An emergency stop button has to stand on the flank of a small robot, facing up, where a palm may hit it with 100 N. This box carries it. Take the robot's middle plane as y 0 and the floor as z 0. The button's axis is at x -26, y 130. Its 40 mm square lid lies on the box at z 153, with 3.4 mm holes on a 44 mm circle, and the button reaches down to z 120. The box is held by the chassis wall, a 2 mm sheet with its outer face at y 93. That wall has 3.4 mm holes at x -39 and -13, z 117, and a 13.3 mm hole at x -26, z 114, for two leads. The body's cover lies between, out to y 100, with an opening that ends at z 124. Beside the box, a wheel pod begins at x -2; beneath it, one of the pod's wheels turns, up to z 100. Yearly need: 100.

The box hangs 37 mm out from the wall that holds it, so the blow decides its shape: 100 N x 37 mm = 3.7 N m. Two ribs, 6 mm wide, reach through the cover's opening and bear on the wall from z 88 to 122. With the screws 29 mm above the heel, each one pulls about 64 N. Where the ribs meet the box they are 20 mm deep, and the stress in them is about 3 MPa, low for PA12.

The box's 2 mm wall, on which the ribs pull, is the weak spot. The blow's moment there is 100 N x 20 mm = 2 N m. The pull acts about 10 mm above the box's floor, so it is 100 N at each rib, 3 mm from the middle of the side wall. On a strip 15 mm high and 2 mm thick, 300 N mm gives roughly 30 MPa, against some 45 MPa at which sintered PA12 breaks. That is too little in hand for an emergency stop. Before the box is made, this wall must grow inward to 4 mm, from the floor up to z 130, which brings the stress down to about 8 MPa.

Ribs, box and lead duct make one sintered piece, which needs no mould at 100 a year. The walls are 2 mm. The box is 40 mm square to match the lid, and ends 4 mm short of the pod and at least 6 mm above its wheel.

A 13 mm spigot locates the box in the wall's larger hole. It stands 1 mm proud inside, so the leads run through its 10 mm bore and never touch the sheet's edge. Thread-forming screws go into the ribs from inside the chassis, and into four corner bosses from above.

CAD program (CadQuery, mm):

```python
"""Stop box. Its foot reaches through the cover's opening to the chassis wall, where a spigot locates it and lines the leads' hole"""

import cadquery as cq

PILOT = {2.2: 1.7, 2.9: 2.3}  # thread-forming screws in plastic
WINDOW_HIGH = 124
STOP_BUTTON = (-26, 130)
STOP_BOX = 40
STOP_BOX_Z = (106, 153)
STOP_BOX_WALL = 2
STOP_FOOT = (88, WINDOW_HIGH - 2)
STOP_RIB = 6
STOP_LEAD, STOP_LEAD_D = (STOP_BUTTON[0], 114), 10
STOP_BOX_SCREWS = [(STOP_BUTTON[0] - 13, 117), (STOP_BUTTON[0] + 13, 117)]
SHEET = 2
TRAY_HALF = 93


def stop_box_block(start, end, inset=0):
    side = STOP_BOX - 2 * inset
    return (
        cq.Workplane("XY", origin=(*STOP_BUTTON, start))
        .rect(side, side)
        .extrude(end - start)
        .edges("|Z")
        .fillet(4 - inset)
    )


def lid_screws(d):
    return (
        cq.Workplane("XY", origin=(*STOP_BUTTON, top - 10))
        .polarArray(22, 45, 360, 4)
        .circle(d / 2)
        .extrude(10)
    )


(low, top), (heel, toe), wall = STOP_BOX_Z, STOP_FOOT, STOP_BUTTON[1] - STOP_BOX / 2 + 1

body = stop_box_block(low, top)
for x, _ in STOP_BOX_SCREWS:
    rib = (
        cq.Workplane("YZ", origin=(x, 0, 0))
        .polyline([(TRAY_HALF, heel), (TRAY_HALF + 3, heel), (wall + 4, low + 1), (wall, toe), (TRAY_HALF, toe)])
        .close()
        .extrude(STOP_RIB / 2, both=True)
    )
    body = body.union(rib)

spigot = (
    cq.Workplane("XZ", origin=(0, wall, 0))
    .center(*STOP_LEAD)
    .circle((STOP_LEAD_D + 3) / 2)
    .extrude(wall - (TRAY_HALF - SHEET - 1))
)
body = body.union(spigot)

body = body.cut(stop_box_block(low + STOP_BOX_WALL, top, STOP_BOX_WALL))
body = body.union(lid_screws(7)).cut(lid_screws(PILOT[2.9]))

lead_hole = (
    cq.Workplane("XZ", origin=(0, STOP_BUTTON[1], 0))
    .center(*STOP_LEAD)
    .circle(STOP_LEAD_D / 2)
    .extrude(STOP_BUTTON[1])
)
screw_holes = (
    cq.Workplane("XZ", origin=(0, STOP_BUTTON[1], 0))
    .pushPoints(STOP_BOX_SCREWS)
    .circle(PILOT[2.9] / 2)
    .extrude(STOP_BUTTON[1])
)

result = body.cut(lead_hole).cut(screw_holes)
```
